The front road wheel on each track hangs on a short swinging arm with a side plate on each face. Please design the side plate.

Take the arm's pivot as the origin, with x toward the wheel's axle:
- Pivot: a 12 mm pin in a flanged bronze bush, 14 outside, 8 long, its flange 1 mm thick.
- Wheel hub: a steel tube of 64 mm outside diameter at (109, 0), joining both plates.
- Damper: a 12 mm pin at (110, 59). It pushes nearly square to x at ride height. At full bump it pushes with up to 5.5 kN per arm, and its push on the plate points 35.4° from square, toward the pivot; its upper end leans away from the pivot.

Across the track, the damper's eye reaches 28.3 mm from the middle and the frame's inner face is at 41. Plate and bush flange must fit between them and swing freely.

Both plates' holes must line up once the arm is assembled. Expect mud and stones. 240 a year.

At ride height the damper pushes almost straight at the hub's centre, so most of the load goes from wheel to damper through a short piece of plate. At full bump its push slants toward the pivot, and its lever about the pivot is only 110 × cos 35.4° − 59 × sin 35.4° = 55.5 mm. The wheel then carries 5.5 × 55.5 / 109 = 2.8 kN, and the pivot about 3.8 kN. That puts 1,900 / (12 × 8) = 20 MPa on each bush, which bronze bears. About 850 N per plate acts square to x at the pivot; even on the 38 mm height of the pivot's end, it bends the plate at the hub by only 850 × 77 / (10 × 38² / 6) = 27 MPa. A flat plate is enough, so I laser-cut it from 10 mm S355 and weld it to the hub.

The thickness comes from the gap. The plate stands from 29 to 39 mm, the bush's flange takes 1 mm, and 1 mm of play is left to the frame. Each plate takes half of 5.5 kN on its damper pin: 2,750 / (12 × 10) = 23 MPa.

The outline is three round ends joined by tangents, with radii of 19 at the pivot, 17 at the damper and 42 at the hub. That leaves 10 to 12 mm of steel round every hole, and the middle stays solid. The hub's hole is 64.3, so the tube slips in for welding. The holes for bush and pin are reamed in line through both plates afterwards, as welding would pull them out of line.

CAD program (build123d, mm):

```python
"""Front arm plate."""

import math
from build123d import *

FRONT_WHEEL = Vector(372, 128)
HUB_D = 64
ARM_PLATE = 10
FRONT_PIVOT, FRONT_ARM_EYE = Vector(275, 178), Vector(110, 59)
PIN_D = 12
BUSH_D = 14


def polar(radius, degrees):
    return Vector(radius, 0).rotate(Axis.Z, degrees)


def bearing_of(vector):
    return math.degrees(math.atan2(vector.Y, vector.X))


def facet(points):
    return Face(Wire.make_polygon([Vector(p) for p in points]))


def link(a, radius_a, b, radius_b):
    """The four-sided face between the tangents of two circles."""
    turn, way = math.degrees(math.acos((radius_a - radius_b) / (b - a).length)), bearing_of(b - a)
    return facet([a + polar(radius_a, way - turn), b + polar(radius_b, way - turn), b + polar(radius_b, way + turn), a + polar(radius_a, way + turn)])


length = (FRONT_WHEEL - FRONT_PIVOT).length
eye = FRONT_ARM_EYE

ends = [(Vector(0, 0), 19), (eye, 17), (Vector(length, 0), HUB_D / 2 + 10)]
with BuildPart() as plate:
    with BuildSketch():
        for centre, radius in ends:
            with Locations(centre):
                Circle(radius)
        add([link(*ends[i - 1], *ends[i]) for i in range(3)])
        with Locations((length, 0)):
            Circle(HUB_D / 2 + 0.15, mode=Mode.SUBTRACT)
        Circle(BUSH_D / 2, mode=Mode.SUBTRACT)
        with Locations(eye):
            Circle(PIN_D / 2, mode=Mode.SUBTRACT)
    extrude(amount=ARM_PLATE / 2, both=True)

result = plate.part
```
